At each end of a servo motor's stator a part must keep the winding off the iron and hold the end turns in shape. Heights run from the end of the stack.

- Stack: outside 52, bore 28; nine parallel teeth 5 mm wide; slots from 15.2 to 21.8, measured out along the middle of a tooth, so that each reaches radius 23.2 in its own middle; their corners are rounded by 0.5 mm, and they open to the bore 2 mm wide. Three 1.6 mm holes at radius 23.3, 120° apart, in line with teeth.
- Paper slot liners stand 2.5 mm out of the iron and must pass through.
- End turns build up 2.7 mm at the bore and 4.8 mm outside; they must stay out of the bore.
- At one end a wiring board, 29 to 50.6 mm in diameter, rests at 8.3, with two opposite 1.3 mm holes at radius 23.65, one 20° from a stack hole. Use the same part at both ends.
- The housing is 52 mm across at the wiring board's end and 49 mm at the other.
- Class F winding, thermistors trip at 155 °C; 400 V drive.
- Two a motor, 4,000 a year.

The winding may reach 155 °C before it trips, which rules out PBT, good for about 130 °C in the long run. PPS with 40% glass lasts beyond 200 °C and moulds into thin walls.

A 2.5 mm plate covers the teeth, with nine openings that match the slots so the liners pass through flush. Round the outside stands a rim just over 1 mm thick and 8.3 mm high: it backs the end turns and carries the wiring board above them. At the bore, nine posts, 7.6 mm wide and 1 mm thick, rise to 6.3 mm. The inner turns reach about 5.2 mm, so the posts keep them out of the rotor's way.

Three 1.4 mm pegs below enter the stack's holes and set the angle while winding. Two 1.1 mm pegs on the rim place the board. Rim and posts taper slightly, so the part leaves a plain two-plate tool.

The part in build123d (millimetres):

```python
"""End insulator."""

from math import atan2, cos, degrees, hypot, radians, sin
from build123d import *

SLOTS, TOOTH_W, SLOT_FROM, SLOT_TO, SLOT_OPENING, SLOT_CORNER = 9, 5, 15.2, 21.8, 2, 0.5
STACK_HOLE = 1.6
STACK_HOLE_R = 23.3
INSULATOR_D, INSULATOR_BORE, INSULATOR_T, INSULATOR_H = 48.6, 28.2, 2.5, 8.3  # the liners run through both, 2.5 past the iron
POST_W, POST_H, PEG_D, PEG_H, PEG_R, PEG_ANGLES = 7.6, 6.3, 1.1, 2, 23.65, (20, 200)


def polar(r, angle):
    return r * cos(radians(angle)), r * sin(radians(angle))


def turned(x, y, angle):
    return polar(hypot(x, y), degrees(atan2(y, x)) + angle)


def turn(outer, inner=None, mode=Mode.ADD, plane=Plane.XZ):
    """Revolves an outer contour, less an inner one, about the plane's upright."""
    inner = inner or [(0, outer[0][1]), (0, outer[-1][1])]
    with BuildSketch(plane) as section:
        with BuildLine():
            Polyline(*outer, *inner[::-1], close=True)
        make_face()
    revolve(section.sketch, Axis(plane.origin, plane.y_dir), mode=mode)


def facing(z, up=True):
    """The plane at that height; one that looks down keeps x, so its y is reversed."""
    return Plane((0, 0, z), (1, 0, 0), (0, 0, 1 if up else -1))


HALF_SLOT = 180 / SLOTS
STACK_HOLES = [polar(STACK_HOLE_R, 120 * k) for k in range(3)]


def slot_corners(inset):
    """Corners of the slot that lies on x, between two parallel-sided teeth."""
    near, far, flank = SLOT_FROM + inset, SLOT_TO - inset, TOOTH_W / 2 + inset
    low = [turned(u, flank, -HALF_SLOT) for u in (near, far)]
    on_axis = [(u / cos(radians(HALF_SLOT)), 0) for u in (near, far)]
    return [on_axis[0], *low, on_axis[1], *[(x, -y) for x, y in low[::-1]]]


def slot_face(inset, opening=True):
    with BuildSketch() as slot:
        Polygon(*slot_corners(inset), align=None)
        fillet([v for v in slot.vertices() if abs(v.Y) > 1], SLOT_CORNER - inset)
        if opening:
            with Locations((SLOT_FROM, 0)):
                Rectangle(5, SLOT_OPENING)
    return slot.sketch


slot, wall = slot_face(0), 23
up = (Align.CENTER, Align.CENTER, Align.MIN)
with BuildPart() as insulator:
    turn([(INSULATOR_D / 2, 0), (INSULATOR_D / 2 - 0.08, INSULATOR_H)], [(INSULATOR_BORE / 2, 0), (INSULATOR_BORE / 2, INSULATOR_T), (wall, INSULATOR_T), (wall + 0.08, INSULATOR_H)])
    with BuildSketch():
        with PolarLocations(0, SLOTS, HALF_SLOT):
            add(slot)
    extrude(amount=INSULATOR_T, mode=Mode.SUBTRACT)
    with BuildSketch(facing(INSULATOR_T)):  # posts keep the end turns out of the bore
        with PolarLocations(SLOT_FROM - 0.55, SLOTS):
            Rectangle(1, POST_W)
    extrude(amount=POST_H - INSULATOR_T, taper=0.8)
    with Locations(*[(*polar(PEG_R, a), INSULATOR_H) for a in PEG_ANGLES]):  # pegs for the wiring board
        Cylinder(PEG_D / 2, PEG_H, align=up)
    with Locations(*[(x, y, -PEG_H) for x, y in STACK_HOLES]):  # pegs into the stack
        Cylinder(STACK_HOLE / 2 - 0.1, PEG_H, align=up)

result = insulator.part
```
